Four of these screws clamp a heating block to a shaker's platform, 1,200 a year in all, and fingers alone must tighten them. Measured down from the top face of the block's base, each hole has an M4 thread for 3 mm, then a 4.5 mm bore to the underside at 9 mm, where the platform's own M4 thread begins, 6 mm deep; on the top face lies a disc spring of 8 mm outside and 4.2 mm bore, 0.6 mm high when free and 0.4 mm when pressed flat by 250 N. Undone, the screw must draw clear of the platform yet stay in the block. The flat round the hole reaches 6.5 mm from the axis, and the screw meets 25 to 100 °C and ethanol.

Staying captive decides the shank. Only its last 5.5 mm carry M4 thread, which fits inside the 6 mm bore when the screw is undone. Above it a 3 mm neck turns freely in the block's thread, whose core is about 3.2 mm.

The shank is 14.3 mm long: 0.4 mm of flattened spring, 9 mm of block and 4.9 mm in the platform, or seven turns.

Flattening the spring takes about 0.2 × 250 × 4 = 200 N mm, a pair of 25 N finger forces on the 8 mm head. A diamond knurl gives the grip. Below it a 6.8 mm collar, 0.5 mm high, bears on the spring, and a short cone under the collar centres the spring's bore.

Its profile is round about one axis, so the screw is turned from bar. Stainless 303 cuts freely and bears the ethanol. Both thread ends are chamfered, so it starts easily from either side.

The part in CadQuery (millimetres):

```python
"""Thumb screw. The origin is the middle of the collar's bearing face."""

import cadquery as cq
from math import pi, radians, tan

BASE_T = 9
SPRING_T = 0.4
HEAD_D, HEAD_H, HEAD_R, HEAD_EDGE = 8, 5, 0.7, 0.3
COLLAR_D, COLLAR_H = 6.8, 0.5
KNURL_TEETH, KNURL_ANGLE, KNURL_DEPTH = 24, 30, 0.25
THREAD_D = 4
ENGAGED = 4.9
THREAD_L, NECK_D = 5.5, 3                       # the neck turns freely in the block's thread
TOP = BASE_T + ENGAGED                          # the base's top, over the tips of the thumb screws
SHANK_L = TOP + SPRING_T
NECK_L, NECK_EDGE = SHANK_L - THREAD_L, (THREAD_D - NECK_D) / 2

head, shank, neck = HEAD_D / 2, THREAD_D / 2, NECK_D / 2
# The cone under the collar centres the disc spring
screw = (
    cq.Workplane("XZ")
    .polyline([
        (0, -SHANK_L), (neck, -SHANK_L), (shank, NECK_EDGE - SHANK_L), (shank, -NECK_L - NECK_EDGE),
        (neck, -NECK_L), (neck, -NECK_EDGE), (shank, 0), (COLLAR_D / 2, 0), (COLLAR_D / 2, COLLAR_H),
        (head - HEAD_EDGE, COLLAR_H), (head, COLLAR_H + HEAD_EDGE), (head, HEAD_H), (0, HEAD_H),
    ])
    .close()
    .revolve(360, (0, 0), (0, 1))
    .edges(">Z").fillet(HEAD_R)
)

# Diamond knurl, rolled on the lathe; drawn as vee grooves of both hands
start, rise = COLLAR_H / 2, HEAD_H
for hand in (1, -1):
    helix = cq.Wire.makeHelix(
        2 * pi * head / tan(radians(KNURL_ANGLE)), rise, head,
        center=cq.Vector(0, 0, start), lefthand=hand < 0,
    )
    groove = (
        cq.Workplane("XY", origin=(0, 0, start))
        .moveTo(head, 0)
        .polygon(4, 2 * KNURL_DEPTH)
        .sweep(helix, isFrenet=True)
        .val()
    )
    grooves = (
        cq.Workplane("XY")
        .polarArray(0, 0, 360, KNURL_TEETH)
        .eachpoint(lambda loc: groove.moved(loc))
    )
    screw = screw.cut(grooves)

result = screw
```
